The front shell of a humanoid robot's chest ends above the waist, and this piece carries it on downward to hide the joint. Datum: the centre of the waist joint; x forward, z up.

- Above: the shell's lower edge at z = 15, 2.2 mm thick. It is about 223 mm wide, narrows to about 180 across the front, and lies about 114 mm ahead.
- Behind: the matching back piece, at x = 0.
- Below: the pelvis's round column, 121 mm across, ends at z = -45 when the robot stands upright, and should be overlapped then.
- The chest leans forward by 30°, backward by 15° and sideways by 20° about the datum. It must not touch the column.
- Two fans in the chest draw their air in from below.
- No load but knocks. It needn't come off the shell again.
- 20 a year.

It continues a curved skin at 20 a year, so it is sintered in PA12 like a small tray without a bottom, smoothed and painted. The wall stays at 2.2 mm and the upper edge is flat, so it is bonded edge to edge and needs no screws.

The lower edge is a compromise. At z = -52 it overlaps the column by 7 mm in the upright stance. Leaning forward swings it back toward the column: with the inside of the wall 101 mm ahead, 101 × cos 30° - 52 × sin 30° = 61.5 mm, against the column's radius of 60.5. About 1 mm is left, so a longer skirt would have to stand further out.

The skin draws in from 114 mm ahead at the joint to 103 at the bottom, and from about 223 mm wide to 206. The underside is open all round the column, which gives the fans their air.

The part in CadQuery (millimetres):

```python
"""Front skirt."""

import math
import cadquery as cq

WALL = 2.2
CHEST_ROWS = [(-52, -82, 103, 103, 30, 38, 18), (10, -95, 114, 111, 30, 36, 21), (90, -111, 122, 121, 28, 32, 24), (200, -126, 125, 131, 28, 28, 27), (290, -130, 124, 136, 28, 28, 29),
              (340, -128, 121, 136, 28, 28, 31), (357, -123, 114, 136, 30, 28, 35), (371, -114, 103, 134, 36, 30, 42), (381, -106, 93, 126, 44, 32, 44), (386, -100, 87, 112, 48, 32, 38), (388, -95, 83, 98, 48, 32, 30)]
SKIRT_Z = 15  # the chest's halves are longer than the printer's bed, so each has a bonded skirt


def bend(start, corner, end):
    """A round corner: a quarter circle, sheared to touch both flats."""
    u, v, centre = corner - end, corner - start, start + end - corner
    return cq.Edge.makeCircle(1, angle1=0, angle2=90).transformGeometry(
        cq.Matrix([[u.x, v.x, 0, centre.x], [u.y, v.y, 0, centre.y], [0, 0, -1, centre.z]]))


def section(z, back, front, half, r_back, r_front, lean=0.0):
    """A row of the skin as a closed curve: flats joined by round corners."""
    side = [(back, half, r_back), *([((back + front) / 2, half, (front - back) / 6)] if lean else []), (front, half - lean, r_front)]
    corners = [(cq.Vector(x, y, z), r) for x, y, r in side] + [(cq.Vector(x, -y, z), r) for x, y, r in side[::-1]]
    bends = [(p + (corners[k - 1][0] - p).normalized() * r, p, p + (corners[(k + 1) % len(corners)][0] - p).normalized() * r) for k, (p, r) in enumerate(corners)]
    return cq.Wire.assembleEdges([edge for this, following in zip(bends, bends[1:] + bends[:1])
                                  for edge in (bend(*this), cq.Edge.makeLine(this[2], following[0]))])


def even(rows):
    """Rows at even steps, on curves that pass through the given ones and never overshoot them."""
    steps = [math.hypot(b[0] - a[0], max(abs(v - u) for u, v in zip(a[1:4], b[1:4]))) for a, b in zip(rows, rows[1:])]
    rates = [[(v - u) / h for u, v in zip(a, b)] for a, b, h in zip(rows, rows[1:], steps)]
    slopes = [rates[0], *([2 * p * q / (p + q) if p * q > 0 else 0 for p, q in zip(a, b)] for a, b in zip(rates, rates[1:])), rates[-1]]
    out, count = [], max(round(sum(steps) / 14), 6)
    for i in range(count):
        s, k = i * sum(steps) / (count - 1), 0
        while k < len(steps) - 1 and s > steps[k]:
            s, k = s - steps[k], k + 1
        t, h = s / steps[k], steps[k]
        out.append([(1 + 2 * t) * (1 - t) ** 2 * a + t * (1 - t) ** 2 * h * p + t * t * (3 - 2 * t) * b + t * t * (t - 1) * h * q
                    for a, b, p, q in zip(rows[k], rows[k + 1], slopes[k], slopes[k + 1])])
    return out


def hull(rows, wall=0.0, ends=(0, 0)):
    """A smooth body through rows. With a wall, the room inside it; ends moves its first and last row inward (a closed end) or outward (an open one)."""
    first, last = rows[0][0], rows[-1][0]
    moved = lambda z: z + (ends[0] * (last - z) - ends[1] * (z - first)) / (last - first)
    return cq.Workplane(obj=cq.Solid.makeLoft([section(moved(z), back + wall, front - wall, half - wall, r_back - wall, r_front - wall, *lean)
                                               for z, back, front, half, r_back, r_front, *lean in even(rows)]))


FAR = 600

front_below = cq.Workplane("XY", origin=(0, 0, SKIRT_Z - FAR)).box(FAR, 2 * FAR, FAR, centered=(False, True, False))

result = (
    hull(CHEST_ROWS)
    .intersect(front_below)
    .cut(hull(CHEST_ROWS, WALL, (-1, WALL)))
)
```
